Wanted: the lower body cover of a child-height guide robot, between its base and its torso. It hides the frame and should give the figure a slim waist.

Heights are from the floor, the rest from the robot's axis, x ahead:

- Foot: over a light ring, a rounded square 296 mm across, whose shoulder is at 203.4. From there a lip 288 mm across rises to 207, inside the foot.
- Fixing: two gussets with their top faces at 350, with M4 nuts at x = 1 and 29, y = ±36.
- Through it rise a 40 mm square column centred at x = 15, and cables up to 22 mm behind it and 7 mm ahead of it.
- Top: it must reach at least 20 mm up inside the torso's hem, which lies at 402 - 0.55x. The torso is 184 mm wide inside at 330 and 192 at 400. At the hem its inside runs from x = -101 to 103.
- A 7 mm proximity sensor looks ahead at 301.
- Lamps inside shine on its inner face, which must throw the light down to the ring.
- A child may push it with 50 N.
- 1,500 a year.

A waisted tube with a floor inside is awkward to mould, but 1,500 a year pays for a tool with slides. White ABS also reflects the lamps' light.

The floor, or web, is placed at the waist, where it rests on the gussets at 350 mm. From there the inside widens both ways, so one half of the tool fills it from above and the other from below. Two slides form the hollow outside. At 352 mm the body is 178 mm wide, against about 295 at its foot.

The web has an opening 78 x 46 mm, set back to 32 mm behind the axis for the cables, and four 5.5 mm holes whose play for M4 takes up the gussets' scatter. Walls and web are 3 mm, with 1.5 mm radii where they meet.

The foot ends at 204, 0.6 mm above the ring's shoulder, with about 1 mm of play round the lip, which stops it when a child pushes. The upper edge slopes with the hem and stands 26 mm inside it. The sensor's 7 mm hole tapers slightly for the tool.

CAD program (build123d, mm):

```python
"""Skirt."""

import functools
import math
from itertools import accumulate
from build123d import *

SIDES = (1, -1)  # left, right
X, Y, Z = Vector(1, 0, 0), Vector(0, 1, 0), Vector(0, 0, 1)
THICK = 3.04
LIGHT = 1.9
CLEAR = {2: 2.2, 2.5: 2.9, 3: 3.4, 4: 4.5, 5: 5.5, 6: 6.6, 8: 9}  # clearance holes by thread
WALL = 3
COVE = WALL / 2
DRAFT = math.tan(math.radians(1.1))  # default of cone(); the sensor's hole has its own
CHASSIS_TOP = 26
LOWER_POST = 133
UPPER_POST = 42
GUSSET_H = 144
MID_DECK_Z = CHASSIS_TOP + LOWER_POST
MID_DECK_TOP = MID_DECK_Z + LIGHT
TOP_DECK_Z = MID_DECK_TOP + UPPER_POST
TOP_DECK_TOP = TOP_DECK_Z + THICK
WAIST_Z = TOP_DECK_TOP + GUSSET_H
COLUMN_X, COLUMN_W = 15, 40
SKIRT_Z, SKIRT_TUCK = 204, 26
HEM_Z, HEM_RAKE = 402, 0.55
SKIRT_ROWS = [(192, -149, 149, 149, 2.8, 0), (207, -147, 148, 147, 2.8, 0), (221, -142, 145, 143, 2.8, 0), (241, -131, 136, 133, 2.7, 0), (268, -113, 118, 115, 2.6, 0), (300, -96, 102, 99, 2.5, 0),
              (325, -88, 97, 92, 2.4, 0), (352, -84, 95, 89, 2.4, 0), (392, -88, 96, 90, 2.4, 0.27), (434, -102, 97, 92, 2.4, HEM_RAKE)]
SKIRT_SENSOR_Z, SKIRT_SENSOR_D = 301, 7
SKIRT_SCREWS = [(COLUMN_X + 14 * a, 36 * b) for a in SIDES for b in SIDES]


def smooth(rows, count):
    """So many rows at even steps, on curves that pass through the given ones and never overshoot them."""
    steps = [math.dist(a[:5], b[:5]) for a, b in zip(rows, rows[1:])]
    rates = [[(v - u) / h for u, v in zip(a, b)] for a, b, h in zip(rows, rows[1:], steps)]
    slopes = [rates[0], *([2 * p * q / (p + q) if p * q > 0 else 0 for p, q in zip(a, b)] for a, b in zip(rates, rates[1:])), rates[-1]]
    starts, out = [0, *accumulate(steps)], []
    for i in range(count):
        s = i * starts[-1] / (count - 1)
        k = max(j for j in range(len(steps)) if starts[j] <= s)
        t, h = (s - starts[k]) / steps[k], steps[k]
        out.append([(1 + 2 * t) * (1 - t) ** 2 * a + t * (1 - t) ** 2 * h * p + t * t * (3 - 2 * t) * b + t * t * (t - 1) * h * q for a, b, p, q in zip(rows[k], rows[k + 1], slopes[k], slopes[k + 1])])
    return out


def oval(angle, full):
    """A point on the unit superellipse."""
    c, s = math.cos(math.radians(angle)), math.sin(math.radians(angle))
    r = (abs(c) ** full + abs(s) ** full) ** (-1 / full)
    return r * c, r * s


ROUND = range(180, 540, 10)


def plan(z, back, front, half, full, rake=0):
    """A ring of points round the body; with rake it falls toward the front."""
    return [Vector(x := (front + back) / 2 + (front - back) / 2 * u, half * v, z - rake * x) for u, v in (oval(a, full) for a in ROUND)]


def loop(points):
    return Wire([Edge.make_spline(points, periodic=True, parameters=list(range(len(points) + 1)))])


def middle(points):
    return sum(points, Vector()) / len(points)


def facing(points):
    return sum((a.cross(b) for a, b in zip(points, points[1:] + points[:1])), Vector()).normalized()


def inset(rings, wall, closed=True):
    """The rings of the inner face of a wall. The first and last stay flat."""
    count, out = len(rings[0]), []
    beside = lambda k, size, wrap: ((k - 1) % size, (k + 1) % size) if wrap else (max(k - 1, 0), min(k + 1, size - 1))
    for i, ring in enumerate(rings):
        (a, b), normals = beside(i, len(rings), False), []
        for k in range(count):
            c, d = beside(k, count, closed)
            normals.append((ring[d] - ring[c]).cross(rings[b][k] - rings[a][k]).normalized())
        way = math.copysign(wall, sum(n.dot(p - middle(ring)) for n, p in zip(normals, ring)))
        moved = [p - n * way for p, n in zip(ring, normals)]
        if i in (0, len(rings) - 1):
            moved = [p - facing(ring) * (p - middle(moved)).dot(facing(ring)) for p in moved]
        out.append(moved)
    return out


def across(*edges):
    """The prism over an outline drawn in side view."""
    return Solid.extrude(Face(Wire(edges)).moved(Pos(0, -300, 0)), Y * 600)


def lines(*points):
    return [Edge.make_line((a[0], 0, a[1]), (b[0], 0, b[1])) for a, b in zip(points, points[1:])]


def cone(at, way, length, d, draft=DRAFT):
    """A round that starts at a seat and widens along way."""
    return Solid.make_cone(d / 2, d / 2 + draft * length, length, Plane(at, z_dir=way))


def edges_at(builder, *points):
    """The edge that passes nearest to each point."""
    return [min(builder.edges(), key=lambda edge: edge.distance_to(point)) for point in points]


def hem(x, above=0):
    return HEM_Z + above - HEM_RAKE * x


@functools.cache
def skirt_body(wall=0):
    rings = [plan(*row) for row in smooth(SKIRT_ROWS, 22)]
    return Solid.make_loft([loop(r) for r in (inset(rings, wall) if wall else rings)])


def skirt_layer():
    return across(*lines((-220, SKIRT_Z), (220, SKIRT_Z), (220, hem(220, SKIRT_TUCK)), (-220, hem(-220, SKIRT_TUCK)), (-220, SKIRT_Z)))


def skirt_web():
    """The floor across the waist, with the way for the column and the harness."""
    z, back, front, half, full, _ = SKIRT_ROWS[7]
    with BuildPart() as web:
        extrude(Face(loop(plan(WAIST_Z, back + 1.5, front - 1.5, half - 1.5, full))), WALL, Z)
        with BuildSketch(Plane.XY.offset(WAIST_Z)):
            with Locations((COLUMN_X - 8, 0)):
                RectangleRounded(COLUMN_W + 38, COLUMN_W + 6, 2)
            with Locations(*SKIRT_SCREWS):
                Circle(CLEAR[5] / 2)
        extrude(amount=WALL, mode=Mode.SUBTRACT)
    return web.part


def skirt_sensor_hole():
    return cone((SKIRT_ROWS[5][2] - 8, 0, SKIRT_SENSOR_Z), X, 16, SKIRT_SENSOR_D, 0.009)


def skirt_rooms():
    """The hollows under and over the web, rounded where it meets the wall."""
    with BuildPart() as rooms:
        add(skirt_body(WALL))
        add(skirt_web(), mode=Mode.SUBTRACT)
        fillet(edges_at(rooms, *[(SKIRT_ROWS[7][2], 0, z) for z in (WAIST_Z, WAIST_Z + WALL)]), COVE)
    return rooms.part


with BuildPart() as skirt:
    add(skirt_body() & skirt_layer())
    add(skirt_rooms(), mode=Mode.SUBTRACT)
    add(skirt_sensor_hole(), mode=Mode.SUBTRACT)

result = skirt.part
```
